- Throws seed and fertiliser outward beneath a flying drone.
- Datum: the motor's axis, z = 0 on its flange, which faces down. The flange is 36 mm across, with a 12 mm pilot 2.5 mm long and three M3 threads on a 26 mm circle.
- The motor's body, 50 mm across, comes down to z = 5.5 around the flange.
- Granules drop from above in two streams, between radii of 26 and 56 mm.
- A fixed guard ends at z = 8.5, 166 mm from the axis; granules must leave below it.
- The ground is at z = -63.5, and stubble may touch.
- 900 rpm, anticlockwise from above; 0.2 N·m available; at least 6 kg a minute.
- Abrasive, corrosive fertiliser; rinsing.
- 300 a year.

Throwing speed comes from the rim. At 200 mm across and 900 rpm it runs at 9.4 m/s, and 0.1 kg/s then needs 0.1 x 94 x 0.1² = 0.09 N·m, under half of what the motor gives.

Six vanes stand on a 2.5 mm plate. They are 8.5 mm high, so their tops are level with the guard's edge and the granules leave below it. They begin 28 mm from the axis, which clears the motor's body by 3 mm, and curve back against the rotation out to 99 mm.

Glass-filled nylon doesn't corrode, and moulding forms plate and vanes in one shot. The vanes thin from 2 mm at the foot to 1.5 mm at the top, so they leave the mould. A 12.2 mm hole centres the disc on the pilot. The three screws go in from below, so a worn disc is changed without opening anything else.

The model, in build123d:

```python
"""Disc, vanes up. Here z = 0 is its underside, 2.5 mm below the motor's flange."""

import math
from build123d import *

CLEAR = {3: 3.4, 4: 4.5, 5: 5.5}  # clearance holes
DISC_D = 200
DISC_T = 2.5
VANES = 6
VANE_H = 8.5
VANE_T = 2.4
VANE_PATH = [(29, 0), (62, -6), (94, -28)]
DISC_PCD, DISC_PILOT = 26, 12
UP = (Align.CENTER, Align.CENTER, Align.MIN)


def polar(radius, angle):
    return radius * math.cos(math.radians(angle)), radius * math.sin(math.radians(angle))


def vane_section(z, thickness):
    with BuildSketch(Plane.XY.offset(z)) as section:
        with BuildLine():
            spine = ThreePointArc(*VANE_PATH)
        SlotArc(spine, thickness)
    return section.sketch


DISC_SCREWS = [polar(DISC_PCD / 2, 60 + 120 * k) for k in range(3)]

with BuildPart() as vane:
    loft([vane_section(DISC_T, VANE_T - 0.4), vane_section(DISC_T + VANE_H, VANE_T - 0.9)])
with BuildPart() as disc:
    Cylinder(DISC_D / 2, DISC_T, align=UP)
    with PolarLocations(0, VANES):
        add(vane.part)
    Hole(DISC_PILOT / 2 + 0.1)
    with Locations(*DISC_SCREWS):
        Hole(CLEAR[3] / 2)

result = disc.part
```
